The motor of a pool pump drives the impeller shaft through one pair of spur gears. We need the part that holds the motor at the right distance: 27 mm from shaft to motor axis. The gears have 0.2 mm of backlash, and location errors should use no more than half of it.

Origin on the impeller shaft, x toward the motor. The motor is 36 mm across, with a 13 mm pilot boss and two M3 holes at y = ±12.5. It hangs below. Four moulded bosses, about 6.2 mm in diameter, come down from the lid at (11, ±26) and (42, ±19) and end in one plane; they take 2.9 mm thread-forming screws. A 44.4 mm gear turns round the origin, 3.5 mm above that plane.

Tooth force reaches 14 N at a stall, the motor weighs 160 g and gets warm, and parcels are dropped. Sealed and dry inside. 50,000 a year.

Screws can't set a gear centre, so the lid's bosses do it. At (11, 26) a round 6.3 mm socket takes one boss; at (11, −26) a second socket is 1 mm longer along y. Both hold x, the direction of the centre distance, while the slot absorbs errors in the bosses' pitch. Their play is at most 0.07 mm to a side, and the motor's pilot adds 0.05 mm. Together they change backlash by 2 × 0.12 × tan 20° = 0.09 mm, just under half of what the gears have. But that is play alone. Lid and plate are mouldings, and if each sets its features 0.04 mm out along x, the change is 2 × 0.20 × tan 20° = 0.15 mm, which is 0.05 mm too much. Before the plate is made, each socket needs two small crush ribs, facing each other along x with 6.1 mm between them, to take up the boss's play. With both mouldings held to ±0.04 mm, the change is then 2 × 0.13 × tan 20° = 0.09 mm.

The far two bosses only bear on the face. All four screw holes are 3.6 mm for 2.9 mm screws, so no screw fights the sockets.

The plate is 3 mm thick, in PBT with 30% glass, which stays stiff beside a warm motor. A 13.1 mm hole centres the motor on its pilot. The sockets stand 2 mm high with a 0.4 mm lead-in, below the gear and outside its rim. Plate and sockets draw in one direction.

CAD program (CadQuery, mm):

```python
"""Gear plate. Carries the motor, whose front meets it at z = 79.5; z is the height above the pool's floor. A round socket and a slotted one set the gears' centre distance; the far bosses only bear on its face."""

import cadquery as cq

RIB_DRAFT = 0.6
BOSS_D = 6.4
MODULE = 0.6
PINION_TEETH = 18
WHEEL_TEETH = 72
MOTOR_X, MOTOR_Z = MODULE * (PINION_TEETH + WHEEL_TEETH) / 2, 79.5
MOTOR_BOSS = 13
MOTOR_PITCH = 25
PLATE_T, PLATE_SCREWS = 3, ((11, 26), (11, -26), (42, 19), (42, -19))
PLATE_HOLE = 3.6  # ISO 273 coarse
LOCATOR_D, LOCATOR_H, LOCATOR_WALL, LOCATOR_SLOT = BOSS_D - 0.1, 2, 1.7, 1  # the sockets that set the plate on two bosses of the cover


def locator(place, slot):
    """A socket on the gear plate, longer along y by slot, with a lead-in."""
    def plan(d):
        sketch = cq.Workplane("XY", origin=(*place, MOTOR_Z + PLATE_T))
        return sketch.slot2D(d + slot, d, 90) if slot else sketch.circle(d / 2)

    socket = (
        plan(LOCATOR_D + 2 * LOCATOR_WALL)
        .extrude(LOCATOR_H, taper=RIB_DRAFT)
        .cut(plan(LOCATOR_D).extrude(LOCATOR_H))
    )
    mouth = socket.faces(">Z").val().innerWires()
    return socket.newObject(mouth).edges().chamfer(0.4)


plate = (
    cq.Workplane("XY", origin=(0, 0, MOTOR_Z))
    .polyline([(5.5, -33), (47.5, -23.5), (47.5, 23.5), (5.5, 33)])
    .close()
    .extrude(PLATE_T)
    .edges("|Z")
    .fillet(5)
)
plate = (
    plate.faces(">Z")
    .workplane(origin=(0, 0, 0))
    .pushPoints([(MOTOR_X, 0)])
    .hole(MOTOR_BOSS + 0.1)
    .faces(">Z")
    .workplane(origin=(0, 0, 0))
    .pushPoints([(MOTOR_X, -MOTOR_PITCH / 2), (MOTOR_X, MOTOR_PITCH / 2)])
    .hole(3.4)
    .faces(">Z")
    .workplane(origin=(0, 0, 0))
    .pushPoints(PLATE_SCREWS)
    .hole(PLATE_HOLE)
)
for place, slot in zip(PLATE_SCREWS, (0, LOCATOR_SLOT)):
    plate = plate.union(locator(place, slot))

result = plate
```
